The forearm of a welding robot is a cast beam with an open side. Inside are a small motor and its leads. Close it. Datum: the beam's root, on its flat open face; x runs towards the wrist.
- The face runs from x 0 to 223; another cover begins at x 223.3. It is 106 mm high at the root and 98 mm at the far end.
- Behind the root the leads come out of a round tube at x -25 and bend into the beam, up to 10 mm below the face's level. They must be covered too.
- That tube is 128 mm in diameter; its axis lies 100 mm below the face. It turns with the beam.
- A fixed housing ends at x -81, and the forearm rolls past it.
- Spatter and dust; removed for service.
- 40 a year.

One piece has to be a lid over the beam and a hood over the leads behind it. At 40 a year that shape is printed in PA12, since no mould would pay, and then painted.

The walls are 2.5 mm, and the cover stands 17 mm off the beam's face. It follows the beam's taper and stops at x 222.7, 0.6 mm short of the next cover. Rearward it runs to x -79, which hides the bend of the leads and passes the fixed housing with 2 mm to spare.

The hood's sides reach 63 mm down past the face and are cut out round the tube with 0.75 mm of play. The tube turns with the cover, so that gap never rubs.

Six M4 screws hold it, in columns that stand on the beam's rim. Their heads sit deep, on 3 mm of plastic, so the screws stay short and the outside has no lugs.

The model, in FreeCAD:

```python
"""Side cover. Closes the beam, and reaches back over the harness beside the roll tube."""

import FreeCAD as App
import Part
from FreeCAD import Vector

STOCK = 3  # on cast faces that are machined
ROLL_MOTOR_LENGTH = 114
ELBOW_FRONT = 126
MOTOR_PLATE_T = 8
ROLL_MOTOR_X = ELBOW_FRONT + MOTOR_PLATE_T
TUBE_END = 333
ROLL_TUBE_R = 64
COLLAR_END = 357
FORE_ROWS = ((TUBE_END - 2 * STOCK, 53), (COLLAR_END + 8, 53), (400, 53), (480, 51), (560, 49))  # x, half height
FORE_SIDE = 100
FORE_STEP = 556
SIDE_COVER_H = 17
COVER_T = 2.5
SCREW_GRIP = 3
SCREW_CLEARANCE = 4.5
SCREW_HEAD_CLEARANCE = 8.6
SCREW_POINTS = tuple((x - TUBE_END, s * y) for x, y in ((350, 44), (448, 44), (544, 42)) for s in (-1, 1))


def fore_plan(rows, inset=0):
    """The forearm's outline seen from its cover, through the given rows."""
    upper = [Vector(x, half - inset, 0) for x, half in rows]
    lower = [Vector(p.x, -p.y, 0) for p in upper]
    upper_curve, lower_curve = Part.BSplineCurve(), Part.BSplineCurve()
    upper_curve.interpolate(upper)
    lower_curve.interpolate(lower)
    return Part.Face(Part.Wire([
        lower_curve.toShape(),
        Part.LineSegment(lower[-1], upper[-1]).toShape(),
        upper_curve.toShape(),
        Part.LineSegment(upper[0], lower[0]).toShape(),
    ]))


def block(x0, x1, y0, y1, z0, z1):
    return Part.makeBox(x1 - x0, y1 - y0, z1 - z0, Vector(x0, y0, z0))


def hood(x0, x1, half, z0, z1, radius):
    """A block whose upper rear edge is round."""
    box = block(x0, x1, -half, half, z0, z1)
    edges = [e for e in box.Edges if abs(e.CenterOfMass.x - x0) < 1e-6 and abs(e.CenterOfMass.z - z1) < 1e-6]
    return box.makeFillet(radius, edges)


def rods(d, z0, z1, points):
    return [Part.makeCylinder(d / 2, z1 - z0, Vector(x, y, z0)) for x, y in points]


rear, t, top = ROLL_MOTOR_X + ROLL_MOTOR_LENGTH + 6 - TUBE_END, COVER_T, SIDE_COVER_H
rows = [(max(x, TUBE_END) - TUBE_END, half) for x, half in FORE_ROWS[:4]] + [(FORE_STEP - TUBE_END - 0.3, FORE_ROWS[4][1])]
half = rows[0][1]

part = fore_plan(rows).extrude(Vector(0, 0, top))
part = part.fuse(hood(rear, 0, half, -70, top, 6)).removeSplitter()
part = part.cut(hood(rear + t, 1, half - t, -71, top - t, 4))
inner_rows = rows[:-1] + [(rows[-1][0] - t, rows[-1][1])]
part = part.cut(fore_plan(inner_rows, t).extrude(Vector(0, 0, top - t))).removeSplitter()

# screw bosses
part = part.multiFuse(rods(13, 0, top - 1, SCREW_POINTS)).removeSplitter()

part = part.cut(block(-0.4, 1, -half - 1, half + 1, -71, 0))
part = part.cut(Part.makeCylinder(ROLL_TUBE_R + 0.75, 2 - rear, Vector(rear - 1, 0, -FORE_SIDE), Vector(1, 0, 0)))
part = part.cut(block(rear - 1, 1, -half - 1, half + 1, -71, 37 - FORE_SIDE))

# screw heads and holes
for tool in rods(SCREW_HEAD_CLEARANCE, SCREW_GRIP, SCREW_GRIP + top, SCREW_POINTS):
    part = part.cut(tool)
for tool in rods(SCREW_CLEARANCE, -1, SCREW_GRIP + 1, SCREW_POINTS):
    part = part.cut(tool)

result = part.removeSplitter()
Part.show(result)
```
